- A spacer between a robot's tool flange and its crate gripper.
- Datum: the flange's face, z = 0, with z up into the flange.
- Flange: an 80 mm centring bore, 8 mm deep; twelve M12 threads on a 125 mm circle, the first at 0°; an 8 mm pin that stands out 8 mm at 50 mm radius, 15°.
- Below lie the gripper's 1.5 mm hood and 12 mm plate. M12 × 50 screws come up through both and through this piece, and need at least 14 mm of thread.
- A 12 mm driving pin, 140 mm long, must stand up from this piece at 22.5 mm radius, 90°. It turns a rotary joint above.
- An air hose of 6 mm and a cable with a plug of about 15 mm pass through the middle.
- Load: gripper and crate, about 60 kg. Damp hall.
- 300 a year.

The piece is a disc with a spigot, so it is turned from 6061-T6 bar and then drilled. Aluminium carries 60 kg easily and saves payload.

The disc is 20 mm thick. With hood and plate the screws pass 33.5 mm, which leaves 16.5 mm in the flange's threads. The spigot is 79.96 mm in diameter and 6 mm high, with a bevelled rim, and centres the piece in the flange.

The driving pin is pressed into a reamed hole that starts on top of the spigot and goes 20 mm deep. A 140 mm pin that is pushed sideways needs that length of grip. 6 mm of metal stay below it, so it cannot slip through.

The middle bore is 26 mm, enough for plug and hose one after the other. 3.5 mm remain between it and the pin's hole. Its lower mouth is bevelled to 32 mm, so that the hose does not chafe.

At 148 mm outside, 4.75 mm of metal surround the M12 holes.

CAD program (FreeCAD, mm):

```python
"""Gripper adapter."""

import math
import FreeCAD as App
import Part
from FreeCAD import Vector

LEAD = 1  # lead-in of pilots and seats
PLAY = 0.04
CLEAR = {3: 3.4, 4: 4.5, 5: 5.5, 6: 6.6, 8: 9, 10: 11, 12: 13.5, 16: 17.5, 20: 22, 24: 26}
FLANGE_PCD = 125
FLANGE_BORE = 80
FLANGE_PIN_R = 50
WRIST_BORE = 26
DRIVER = (12, 140, 22.5)
ADAPTER_D, ADAPTER_T = 148, 20


def ring(radius, number, start=0):
    return [polar(radius, start + 360 * k / number) for k in range(number)]


def polar(radius, angle):
    return Vector(radius * math.cos(math.radians(angle)), radius * math.sin(math.radians(angle)), 0)


def half_section(corners):
    """A face from corners (radius, z), to be revolved about Z."""
    points = [Vector(r, 0, z) for r, z in corners]
    return Part.Face(Part.makePolygon(points + points[:1]))


def cuts(places, d, depth):
    return [Part.makeCylinder(d / 2, depth, at - Vector(0, 0, depth)) for at in places]


TOOL_HOLES = ring(FLANGE_PCD / 2, 12)
TOOL_PIN = polar(FLANGE_PIN_R, 15)


def turned(outside, inside, features):
    """A turned piece from its outer and inner line, both with z rising."""
    part = half_section(outside + inside[::-1]).revolve(Vector(0, 0, 0), Vector(0, 0, 1), 360)
    return part.cut(features)


DRIVER_SEAT, DRIVER_SUNK = Vector(0, DRIVER[2], 6), 20
ADAPTER_LINES = ([(ADAPTER_D / 2, -ADAPTER_T), (ADAPTER_D / 2, 0), ((FLANGE_BORE - PLAY) / 2, 0), ((FLANGE_BORE - PLAY) / 2, 5), (FLANGE_BORE / 2 - LEAD, 6)],
                 [(WRIST_BORE / 2 + 3, -ADAPTER_T), (WRIST_BORE / 2, 3 - ADAPTER_T), (WRIST_BORE / 2, 5), (WRIST_BORE / 2 + 1, 6)],
                 [*cuts(TOOL_HOLES, CLEAR[12], ADAPTER_T + 1), *cuts([TOOL_PIN], 8.05, 10), *cuts([DRIVER_SEAT], DRIVER[0], DRIVER_SUNK)])

result = turned(*ADAPTER_LINES)
Part.show(result)
```
